Three thin cables and a motor shaft's flange lie in the front of a drone gimbal's yoke, and this cover hides them from the camera head that swings 1.4 mm in front. With the datum on the roll axis at the yoke's front face, the opening is a Ø21 circle with a ledge 0.6 mm wide inside its rim, 1.1 mm behind the datum, crossed by a channel 6.9 mm wide that follows the yoke's face, bends forward by 62° at 16.8 mm to each side and ends at 21.4 mm; tapped M1.6 bosses stand 14.3 mm to each side with their faces 2.4 mm behind the datum, and three Ø3 screw heads on a 7.75 mm radius, one of them on the channel's middle line, reach to 0.8 mm behind it. It carries no load but must stay put under vibration, in air up to 50 °C, and 4,000 are needed a year.

The cover is a thin shape with two bent wings and must lie flush, which suits injection moulding in PC-ABS. I make it 1.1 mm thick.

The disc is Ø20.7 and the wings are 6.6 mm wide, 0.15 mm clear at their edges and 0.3 mm at the tips. The wings follow the yoke's 62° bend and end in blunt tips 0.7 mm wide, since a feather edge wouldn't fill.

Nothing may stand proud toward the head, so both M1.6 pan heads sink into cups 1.3 mm deep. The cups' bottoms rest on the tapped bosses, so tightening doesn't bend the cover.

At 1.1 mm the cover would meet the shaft's screw heads, which come within 0.8 mm of its face. Three Ø3.4 holes give them room and let a driver reach them.

CAD program (CadQuery, mm):

```python
"""Yoke cover.

z is the roll axis and points forward, to the camera head; the yoke's front face, the brief's datum, lies at z = -27.4.
"""

import math
import cadquery as cq

COVER_T, COVER_GAP = 1.1, 0.15
M16_CLEAR = 1.8
SINK_D, SINK_DEPTH, SINK_BOSS_D = 3.7, 1.3, 5.6  # a sunk M1.6 pan head in a cover
ACCESS_D = 3.4  # passes an M1.6 socket head
HUB_SCREW_R = 7.75
YOKE_W = 9.2
YOKE_WALL = 1.15
YOKE_FRONT, YOKE_BACK = -27.4, -33.9
YOKE_INNER_X, YOKE_INNER_KNEE, YOKE_INNER_CORNER = 21.8, -18, 16.8
COVER_R = 10.5
WING_TIP = 0.7
CHANNEL_END = 21.4
YOKE_SCREW_X = 14.3
ROLL_HUB_TURN = -30
ROLL_FRONT = cq.Plane(origin=(0, 0, YOKE_FRONT), xDir=(0, -1, 0), normal=(0, 0, -1))


def mirrored(half):
    return half + [(-x, y) for x, y in reversed(half)]


def lean(length, angle):
    return length * math.tan(math.radians(angle))


def turn(profile):
    """Revolves (radius, z) corners about the z axis."""
    return cq.Workplane("XZ").polyline(profile).close().revolve(360, (0, 0, 0), (0, 1, 0))


YOKE_CHANNEL = YOKE_W / 2 - YOKE_WALL
YOKE_SLANT = math.degrees(math.atan2(YOKE_INNER_KNEE - YOKE_FRONT, YOKE_INNER_X - YOKE_INNER_CORNER))
WING_ROOT = YOKE_INNER_CORNER + lean(COVER_T, YOKE_SLANT / 2)

tip_x = CHANNEL_END - 0.3
tip_z = YOKE_FRONT + lean(tip_x - YOKE_INNER_CORNER, YOKE_SLANT)
behind = COVER_T / math.cos(math.radians(YOKE_SLANT))
blunt = tip_z - lean(WING_TIP, YOKE_SLANT)

# The strip with its slanted wings, trimmed to the channel
outline = (
    cq.Workplane("XY", origin=(0, 0, YOKE_BACK))
    .rect(2 * tip_x, 2 * (YOKE_CHANNEL - COVER_GAP))
    .extrude(-YOKE_BACK)
    .edges("|Z")
    .fillet(1)
)
cover = (
    cq.Workplane("XZ")
    .polyline(mirrored([
        (YOKE_INNER_CORNER, YOKE_FRONT),
        (tip_x - WING_TIP, blunt),
        (tip_x, blunt),
        (tip_x, tip_z - behind),
        (WING_ROOT, YOKE_FRONT - COVER_T),
    ]))
    .close()
    .extrude(YOKE_W, both=True)
    .intersect(outline)
)

# The round middle, with access to the hub screws
disc = cq.Workplane(ROLL_FRONT).circle(COVER_R - COVER_GAP).extrude(COVER_T)
access = (
    cq.Workplane(ROLL_FRONT)
    .polarArray(HUB_SCREW_R, ROLL_HUB_TURN, 360, 3)
    .circle(ACCESS_D / 2)
    .extrude(COVER_T)
)
cover = cover.union(disc).cut(access)

# Cups that take pan heads flush
cup_end = SINK_DEPTH + COVER_T
cup = turn([
    (0, -COVER_T / 2),
    (SINK_BOSS_D / 2, -COVER_T / 2),
    (SINK_BOSS_D / 2 - lean(cup_end - COVER_T / 2, 2), -cup_end),
    (0, -cup_end),
])
sink = turn([
    (0, 0.5),
    (SINK_D / 2, 0.5),
    (SINK_D / 2 - lean(SINK_DEPTH + 0.5, 2), -SINK_DEPTH),
    (M16_CLEAR / 2, -SINK_DEPTH),
    (M16_CLEAR / 2, -cup_end),
    (0, -cup_end),
])
for x in (-YOKE_SCREW_X, YOKE_SCREW_X):
    cover = cover.union(cup.translate((x, 0, YOKE_FRONT))).cut(sink.translate((x, 0, YOKE_FRONT)))

result = cover
```
